- Forearm of a palletizing robot, from elbow to wrist; leads run inside. 300 a year, dusty air, as light as practical.
- Datum: elbow axis; x to the wrist, y down, z to the near side.
- Elbow reducer: body 184 x 48 deep, flange 222 on z = 8, sixteen M8 on 203.
- Motor: face z = -66, pilot 95, four M8 on 130. It shares a gear mesh with the reducer.
- Wrist shaft: 35 across at x = 790, between spacers 74 apart, in a fork 94 wide, which narrows to 80 round the shaft.
- Leads pass 40 mm holes on the far side at (310, -12) and (480, -12), under 68 mm caps with three M4 on 58. A harness clamp, M4 at 56, sits at (160, 45, -77), turned 25°.
- Elbow torque: 1,392 N m peak. 50 mm buffers press with 10 kN at (-52, -137, -22) and (159, 91, -28).
- Wrist pads: 40 x 55, on a radial face at 55° below x, 72 from the wrist axis; 65 x 20, on the top near x = 573. Against either pad, the full elbow torque runs along the arm, and the levelling link, at z = 78, loads the wrist with 17 kN lengthwise.

The arm must be light, hollow and stiff, with two large round seats at one end. A cored sand casting in A356 gives all that in one piece, and 300 a year pays for its pattern.

The closed box has walls of 8 to 9 mm. At x = 500 it is about 120 high and 89 wide. Against a wrist pad the full peak torque bends it there: 1,392,000 x 60 / 6.2e6 = 13 MPa. The link's 17 kN runs 94 mm to the side of the box's middle. It adds 17,000 x 94 x 44.5 / 3.7e6 = 19 MPa of sideways bending and 17,000 / 3,200 = 5 MPa of direct stress, 37 MPa in all. A356 in T6 yields at about 165 MPa. Even with its corners chamfered, strength doesn't set the wall.

The pilots for reducer and motor are ground in one holding, because they set the gear mesh. An O-ring groove surrounds the motor's pilot.

A lug on top of the hub meets one elbow buffer, and the plain underside meets the other. A horn on the nose, 56 wide, meets the first wrist pad. Where the second lands, the top wall is thickened to about 14 mm.

An oval hole of 76 x 55 on the near side lets fingers guide the leads. A 6.6 mm hole through the underside drains the hollow. It sits by the hub, at x = 80 and z = -30, where the floor is lowest when the arm is level, and about 50 mm short of the elbow buffer. A hole opposite the oval would be easier to drill, but that wall is upright in every pose, and the hole would sit about 60 mm above the floor. While the wrist hangs lower than the elbow, water waits at the nose; it runs back to the drain when the arm is level or raised.

The part in build123d (millimetres):

```python
"""Forearm."""

import functools
import math
from collections import namedtuple
from build123d import *

def around(x, y, radius):
    return (x, y, radius, "centre")


def polar(radius, angle, centre=(0, 0)):
    return (centre[0] + radius * math.cos(math.radians(angle)), centre[1] + radius * math.sin(math.radians(angle)))


def circle_of(radius, count, start=0, centre=(0, 0)):
    return [polar(radius, start + k * 360 / count, centre) for k in range(count)]


ARM_ANGLE = 56
FOREARM_LENGTH, FOREARM_ANGLE = 790, 175
DRAFT = 1.2
STOCK = 3
LEAD_IN = 0.8
RIM_BLEND = 3
PITCH = {3: 0.5, 4: 0.7, 5: 0.8, 6: 1, 8: 1.25, 10: 1.5, 12: 1.75, 14: 1, 16: 2}
TAP_DRILL = {3: 2.5, 4: 3.3, 5: 4.2, 6: 5, 8: 6.8, 10: 8.5, 12: 10.2, 14: 13, 16: 14}
CLEARANCE = {3: 3.4, 4: 4.5, 5: 5.5, 6: 6.6, 8: 9, 10: 11, 12: 13.5, 16: 17.5}
SLIP = 0.04  # off a shaft's diameter; a bought spigot is h7 and is drawn with the same play
PORT = 10  # grease fill and drain plugs, M10
GAUGE_PIN = 6
Motor = namedtuple("Motor", "frame length pilot circle screw shaft shaft_length key flange newton_metres kg")
AXIS_MOTOR = Motor(110, 220, 95, 130, 8, 19, 40, 6, 12, 4.8, 7.0)  # axes 1 and 3
Reducer = namedtuple("Reducer", "body depth flange thick circle screw count carrier face motor nose ratio kg")
ELBOW_REDUCER = Reducer(184, 48, 222, 12, 203, 8, 16, 168, 42, 74, 20, 121, 14.0)
Bearing = namedtuple("Bearing", "bore d width short cage", defaults=(0, 0))  # a tapered roller's cup is so much shorter than its cone, and its cage needs a bore so wide
HUB_BEARING = Bearing(35, 62, 21, 4, 59)
ORING_CORD, GROOVE_WIDTH, GROOVE_DEPTH = 2, 2.5, 1.6  # 20% squeeze, 79% fill
ELBOW_GAUGE = (229, -36)
CABLE_HOLE = 40
ENTRY_PAD_R = 36
ENTRY_SCREWS = circle_of(29, 3, 90)
FOREARM_PARTING, FOREARM_WALL, FOREARM_HUB_R, FOREARM_FACE, FOREARM_FLOOR, NOSE_R, NOSE_HALF = -15, 8, 118, 8, -46, 44, 37
FOREARM_OUTLINE = [around(0, 0, FOREARM_HUB_R), (230, -101, 3000), (500, -75, 4000), around(FOREARM_LENGTH, 0, NOSE_R), (520, 46, 2500), (280, 69, 1500)]
FOREARM_SECTIONS = [  # x; y of the top edge, the flat from and to, the bottom edge; z of the near and far face; drop of the top and bottom chamfer
    (-125, -140, -124, 124, 140, 7, -62, 12, 12), (90, -135, -116, 112, 130, 7, -62, 12, 14), (130, -122, -101, 82, 112, 8, -68, 14, 22),
    (200, -114, -94, 68, 98, 12, -76, 15, 25), (365, -100, -81, 47, 75, 21, -69, 15, 26), (535, -84, -64, 33, 60, 31, -58, 15, 26),
    (718, -64, -44, 28, 56, 41, -43, 15, 26), (744, -64, -43, 29, 57, 36, -36, 13, 22),
    (840, -64, -40, 34, 60, 36, -36, 13, 20)]
NOSE_CORE = 29
HORN_ANGLE, HORN_R, HORN_HALF, HORN_BACK = 55, 96, 28, (12, 80)  # on the nose, inside the wrist's fork: it meets a buffer when the forearm is raised; the angles of its tip and its back
FOREARM_ANVIL = (530, 620, -53)  # x from, to, and y: the top wall is thicker where it meets a buffer when the forearm hangs
FOREARM_OVAL = (410, -15, 76, 55)
FOREARM_LUGS = [[(140, -100, 2), (146, -110, 4), (196, -119, 8), (208, -108, 6), (208, -94, 2)], [(-38, -100, 2), (-56, -147, 4), (-18, -150, 6), (14, -108, 2)]]
FOREARM_LUG_SPANS, FOREARM_BOSS = [(-33, 3), (-47, 3)], (645, -63)
FOREARM_CABLE_HOLES, FOREARM_PORTS = [(310, -12), (480, -12)], circle_of(81, 2, 90)
FOREARM_SADDLE, FOREARM_SADDLE_ANGLE = (160, 45, -77), 25
FOREARM_DRAIN = (80, 106, -30)  # its mouth, just outside the underside: by the hub the hollow's floor is lowest
Saddle = namedtuple("Saddle", "radius high pitch length")
WIDE_SADDLE = Saddle(18, 38, 56, 68)
SADDLE_WIDTH = 25
INSERT_LIP = 3
Hole = namedtuple("Hole", "at out d depth tap thread ream sink", defaults=(0, 0, False, 0))
Facing = namedtuple("Facing", "at out d stock inner", defaults=(STOCK + 1, 0))
Bore = namedtuple("Bore", "at out d depth cored lead fit", defaults=(0, LEAD_IN, True))
Slot = namedtuple("Slot", "at out along width travel depth")
UP = (0, 0, 1)
DOWN = (0, 0, -1)


def outline(corners, inset=0.0):
    """A closed wire of straights and tangent arcs, counter-clockwise, drawn in by inset."""
    if sum(a[0] * b[1] - b[0] * a[1] for a, b in zip(corners, corners[1:] + corners[:1])) < 0:
        corners = corners[::-1]

    def heading(a, b):
        way = Vector(b[0] - a[0], b[1] - a[1])
        return way.normalized().rotate(Axis.Z, -math.degrees(math.asin((b[2] - a[2]) / way.length)))

    left = lambda v: Vector(-v.Y, v.X)
    posts = [(c[0], c[1], c[2] if len(c) > 3 else 0) for c in corners]
    ways = [heading(a, b) for a, b in zip(posts, posts[1:] + posts[:1])]
    arcs = []
    for k, corner in enumerate(corners):
        come, go, centre, radius = ways[k - 1], ways[k], Vector(corner[0], corner[1]), corner[2]
        turn = math.atan2(come.cross(go).Z, come.dot(go))
        if len(corner) > 3:
            turn, radius = turn % math.tau, radius - inset
        else:
            radius = math.copysign(max(radius - inset * math.copysign(1, turn), min(radius, 2) / 2), turn)
            centre += (left(come) + left(go)) * ((radius + inset) / (1 + come.dot(go)))
        arcs.append([centre - left(come).rotate(Axis.Z, math.degrees(turn) * f) * radius for f in (0, 0.5, 1)])
    edges = []
    for arc, following, way in zip(arcs, arcs[1:] + arcs[:1], ways):
        assert (following[0] - arc[2]).dot(way) > 0, f"radii overlap near {arc[2]}"
        edges += [Edge.make_three_point_arc(*arc), Edge.make_line(arc[2], following[0])]
    return Wire(edges)


def oblong(x0, x1, y0, y1, radius):
    return [(x0, y0, radius), (x1, y0, radius), (x1, y1, radius), (x0, y1, radius)]


def centred(x, y, length, width, radius):
    return oblong(x - length / 2, x + length / 2, y - width / 2, y + width / 2, radius)


def rounded_off(solid, levels, radius):
    edges = [e for e in solid.edges() if any(all(abs((e @ t).Z - z) < 1e-4 for t in (0, 0.5, 1)) for z in levels)]
    return solid.fillet(radius, edges) if radius else solid


def slab(corners, z0, z1, parting=None, inset=0.0, edge=0, draft=DRAFT, on=Plane.XY):
    """An outline extruded from z0 to z1: with draft from the parting, if one is given, and with its free edges rounded."""
    if parting is None:
        solid = Solid.extrude(Face(Pos(0, 0, z0) * outline(corners, inset)), (0, 0, z1 - z0))
    else:
        levels = [z0, parting, z1] if z0 < parting < z1 else [z0, z1]
        solid = Solid.make_loft([Pos(0, 0, z) * outline(corners, inset + abs(z - parting) * math.tan(math.radians(draft))) for z in levels], ruled=True)
    return on * rounded_off(solid, [z for z in (z0, z1) if z != parting], edge)


def spun(profile, on=Plane.XY):
    """A profile of (radius, z) turned about z."""
    return on * Solid.revolve(Face(Wire.make_polygon([(r, 0, z) for r, z in profile])), 360, Axis.Z)


def drum(x, y, radius, z0, z1, parting=None, edge=0, on=Plane.XY):
    """A round boss or core, with draft from the parting."""
    levels = [z0, parting, z1] if parting is not None and z0 < parting < z1 else [z0, z1]
    wall = [(radius - (0 if parting is None else abs(z - parting) * math.tan(math.radians(DRAFT))), z) for z in levels]
    return on * Pos(x, y) * rounded_off(spun([(0, z0), *wall, (0, z1)]), [z for z in (z0, z1) if z != parting], edge)


def skin(sections, inset=0.0):
    """A ruled loft through (plane, outline) sections."""
    return Solid.make_loft([plane * outline(corners, inset) for plane, corners in sections], ruled=True)


def tapped(at, out, size, thread, through=False):
    return Hole(at, out, TAP_DRILL[size], thread + (0 if through else 2 * PITCH[size]), size, thread)


def cutter(feature):
    """The room that a facing, bore, slot or hole takes out of a piece."""
    if isinstance(feature, Slot):
        return slab([around(u * feature.travel / 2, 0, feature.width / 2) for u in (-1, 1)], -feature.depth, 0.5, on=Plane(feature.at, feature.along, feature.out))
    mouth = Plane(feature.at, z_dir=feature.out)
    if isinstance(feature, Facing):
        return spun([(feature.inner / 2, 0), (feature.d / 2, 0), (feature.d / 2, feature.stock), (feature.inner / 2, feature.stock)], mouth)
    r = feature.d / 2
    if isinstance(feature, Bore):
        top = [(r, -feature.lead), (r + feature.lead, 0), (r + feature.lead, 0.5)] if feature.lead else [(r, 0.5)]
        return spun([(0, -feature.depth), (r, -feature.depth), *top, (0, 0.5)], mouth)
    wall = [(0, -feature.depth - r * math.tan(math.radians(31))), (r, -feature.depth)]
    if feature.tap:
        wall += [(r, -feature.thread)] * (feature.thread < feature.depth) + [(feature.tap / 2, -feature.thread)]
    top = wall[-1][0]
    wall += [(top, top - feature.sink / 2), (feature.sink / 2, 0), (feature.sink / 2, 0.5)] if feature.sink else [(top, 0.5)]
    return spun([*wall, (0, 0.5)], mouth)


def machine(*groups):
    """Cuts each group of features out of the piece that is being built."""
    for features in groups:
        add([cutter(f) for f in features], mode=Mode.SUBTRACT)


def blend(cut, radius, where):
    """Rounds the edges that a cut has left on the piece that is being built; where picks them by their boxes."""
    wall = cut.shells()[0]
    fillet([e for e in edges() if where(e.bounding_box()) and all(wall.distance_to(e @ t) < 1e-3 for t in (0.1, 0.5, 0.9))], radius)


def on_plane(plane, points, z=0):
    return [tuple(plane.from_local_coords((*p, z))) for p in points]


def case_screws(reducer, centre=(0, 0)):
    return circle_of(reducer.circle / 2, reducer.count, 180 / reducer.count, centre)


def motor_screws(motor, centre=(0, 0), angle=0):
    return circle_of(motor.circle / 2, 4, 45 + angle, centre)


def oring_bore(pilot):
    return pilot + 3


def groove(at, out, pilot):
    """The face groove of the O-ring round a pilot."""
    middle = oring_bore(pilot) + ORING_CORD
    return Facing(tuple(Vector(at) - Vector(out) * GROOVE_DEPTH), out, middle + GROOVE_WIDTH, GROOVE_DEPTH + 0.5, middle - GROOVE_WIDTH)


def saddle_screws(saddle):
    return [(u * saddle.pitch / 2, 0) for u in (-1, 1)]


def saddle_pad(face, saddle):
    return slab(centred(0, 0, saddle.length + 2, SADDLE_WIDTH + 2 * INSERT_LIP, 4), -20, 0, 0, draft=-DRAFT, on=face)


def saddle_holes(face, saddle):
    return [tapped(p, tuple(face.z_dir), 4, 7.5) for p in on_plane(face, saddle_screws(saddle))]


def entry_pads(faces):
    return [drum(0, 0, ENTRY_PAD_R, -16, 0, -16, edge=1.5, on=face) for face in faces]


def entry_cores(faces):
    return [drum(0, 0, CABLE_HOLE / 2, -22, 22, -22, on=face) for face in faces]


def entry_holes(faces):
    return [tapped(p, DOWN, 4, 9.5) for face in faces for p in on_plane(face, ENTRY_SCREWS)]


def elbow_gauge(centre, turn, radius, depth):
    """The gauge pin of axis 3 goes through the arm's stop into the forearm's hub."""
    angle, z = ELBOW_GAUGE
    return Hole((*polar(radius, angle + turn, centre), z), (*polar(1, angle + turn), 0), GAUGE_PIN, depth, ream=True)


ELBOW_MOTOR_FACE = FOREARM_FACE - ELBOW_REDUCER.motor
FOREARM_SADDLE_FACE = Plane(FOREARM_SADDLE, (*polar(1, 90 - FOREARM_SADDLE_ANGLE), 0), DOWN)


def forearm_skin(inset=0):
    return skin([(Plane.YZ.offset(x), [(top, far + up, 2), (start, far, 12), (to, far, 12), (bottom, far + down, 2), (bottom, near - down, 2), (to, near, 12), (start, near, 12), (top, near - up, 2)])
                 for x, top, start, to, bottom, near, far, up, down in FOREARM_SECTIONS], inset)


def forearm_face(x, side):
    a, b = next((a, b) for a, b in zip(FOREARM_SECTIONS, FOREARM_SECTIONS[1:]) if b[0] >= x)
    k = 5 if side > 0 else 6
    return a[k] + (b[k] - a[k]) * (x - a[0]) / (b[0] - a[0])


FOREARM_ENTRY_FACES = [Plane((x, y, round(forearm_face(x - ENTRY_PAD_R, -1)) - 2), (1, 0, 0), DOWN) for x, y in FOREARM_CABLE_HOLES]


@functools.cache
def forearm_body():
    with BuildPart() as arm:
        add(slab(FOREARM_OUTLINE, -85, 50, FOREARM_PARTING))
        add(forearm_skin(), mode=Mode.INTERSECT)
        add([drum(0, 0, ELBOW_REDUCER.flange / 2 + 4, FOREARM_FACE - 8, FOREARM_FACE + STOCK, FOREARM_FACE - 8), drum(0, 0, AXIS_MOTOR.circle / 2 + 7, ELBOW_MOTOR_FACE - STOCK, ELBOW_MOTOR_FACE + 8, ELBOW_MOTOR_FACE + 8),
             drum(FOREARM_LENGTH, 0, 27, -NOSE_HALF - STOCK, NOSE_HALF + STOCK, FOREARM_PARTING)])
        horn = [(*polar(r, HORN_ANGLE + turn, (FOREARM_LENGTH, 0)), round_off) for r, turn, round_off in ((NOSE_R / 2, 0, 1), (HORN_R, 0, 3), (HORN_R, HORN_BACK[0], 10), (NOSE_R - 8, HORN_BACK[1], 2))]
        add(slab(horn, -HORN_HALF, HORN_HALF, FOREARM_PARTING))
        add([slab(lug, *span, FOREARM_PARTING, edge=1.2) for lug, span in zip(FOREARM_LUGS, FOREARM_LUG_SPANS)])
        add([saddle_pad(FOREARM_SADDLE_FACE, WIDE_SADDLE), *entry_pads(FOREARM_ENTRY_FACES)])
        add(slab([(FOREARM_BOSS[0] - 16, -52, 2), (FOREARM_BOSS[0] - 12, FOREARM_BOSS[1] - 4, 5), (FOREARM_BOSS[0] + 8, FOREARM_BOSS[1] - 3, 8), (FOREARM_BOSS[0] + 42, -50, 2)], FOREARM_PARTING - 6, 26, FOREARM_PARTING))
    return arm.part


def forearm_oval(grow=0):
    x, y, length, high = FOREARM_OVAL
    return slab(centred(x, y, length, high, high / 2 - 1), forearm_face(x, 1) - 15, forearm_face(x, 1) + 25, forearm_face(x, 1) - 15, -grow)


@functools.cache
def forearm_room():
    with BuildPart() as room:
        add(slab(FOREARM_OUTLINE, -85, 50, inset=FOREARM_WALL + 1))
        add(forearm_skin(FOREARM_WALL), mode=Mode.INTERSECT)
        add(slab(oblong(70, FOREARM_LENGTH - 32, -150, 150, 1), -90, 60), mode=Mode.INTERSECT)
        add([drum(0, 0, FOREARM_HUB_R - 2, -90, 60), slab(oblong(*FOREARM_ANVIL[:2], -100, FOREARM_ANVIL[2], 6), -90, 60)], mode=Mode.SUBTRACT)
        add(forearm_oval())
        add(entry_pads(FOREARM_ENTRY_FACES), mode=Mode.SUBTRACT)
        add(entry_cores(FOREARM_ENTRY_FACES))
    return room.part


def elbow_cavity():
    return spun([(0, ELBOW_MOTOR_FACE - 25), (AXIS_MOTOR.pilot / 2 - STOCK - 1, ELBOW_MOTOR_FACE - 25), (AXIS_MOTOR.pilot / 2 - STOCK, FOREARM_FLOOR), (ELBOW_REDUCER.body / 2 - STOCK, FOREARM_FLOOR),
                 (ELBOW_REDUCER.body / 2 - STOCK, FOREARM_FACE + STOCK), (ELBOW_REDUCER.body / 2 - STOCK - 1, FOREARM_FACE + 25), (0, FOREARM_FACE + 25)])


@functools.cache
def forearm_casting():
    with BuildPart() as arm:
        add(forearm_body())
        add([forearm_room(), elbow_cavity(), drum(FOREARM_LENGTH, 0, NOSE_CORE / 2, -60, 60)], mode=Mode.SUBTRACT)
        blend(forearm_oval(), RIM_BLEND, lambda box: box.max.X < FOREARM_LENGTH and box.min.Z > forearm_face(box.min.X, 1) - 1)
    return arm.part


def forearm_cuts():
    nose = HUB_BEARING.bore + SLIP  # the shaft is ground to its cones, and slides in
    return dict(
        near=[Facing((0, 0, FOREARM_FACE), UP, ELBOW_REDUCER.flange + 10, inner=ELBOW_REDUCER.body - 14), Bore((0, 0, FOREARM_FACE), UP, ELBOW_REDUCER.body, ELBOW_REDUCER.depth + 1, ELBOW_REDUCER.body - 2 * STOCK),
              Bore((0, 0, FOREARM_FLOOR), UP, AXIS_MOTOR.pilot, FOREARM_FLOOR - ELBOW_MOTOR_FACE + 1, AXIS_MOTOR.pilot - 2 * STOCK - 2, 0),  # both pilots in one holding
              Facing((FOREARM_LENGTH, 0, NOSE_HALF), UP, 58), Bore((FOREARM_LENGTH, 0, NOSE_HALF), UP, nose, 2 * NOSE_HALF + 1, NOSE_CORE)],
        far=[Facing((0, 0, ELBOW_MOTOR_FACE), DOWN, AXIS_MOTOR.circle + 18, inner=AXIS_MOTOR.pilot - 14), Bore((0, 0, ELBOW_MOTOR_FACE), DOWN, AXIS_MOTOR.pilot, LEAD_IN, AXIS_MOTOR.pilot),
             Facing((FOREARM_LENGTH, 0, -NOSE_HALF), DOWN, 58), Bore((FOREARM_LENGTH, 0, -NOSE_HALF), DOWN, nose, LEAD_IN, nose)],
        grooves=[groove((0, 0, ELBOW_MOTOR_FACE), DOWN, AXIS_MOTOR.pilot)])


def forearm_ports():
    """The grease ports, and the drain through the underside."""
    return [*(tapped((*p, forearm_face(0, -1)), DOWN, PORT, 20, True) for p in FOREARM_PORTS), Hole(FOREARM_DRAIN, (0, 1, 0), CLEARANCE[6], FOREARM_WALL + 4)]


def forearm_holes():
    return [*forearm_ports(), *(tapped((*p, FOREARM_FACE), UP, 8, 20) for p in case_screws(ELBOW_REDUCER)),
            *(tapped((*p, ELBOW_MOTOR_FACE), DOWN, 8, 15) for p in motor_screws(AXIS_MOTOR)), *saddle_holes(FOREARM_SADDLE_FACE, WIDE_SADDLE), *entry_holes(FOREARM_ENTRY_FACES),
            elbow_gauge((0, 0), ARM_ANGLE - FOREARM_ANGLE, FOREARM_HUB_R, 9)]


with BuildPart() as arm:
    add(forearm_casting())
    machine(*forearm_cuts().values(), forearm_holes())

result = arm.part
```
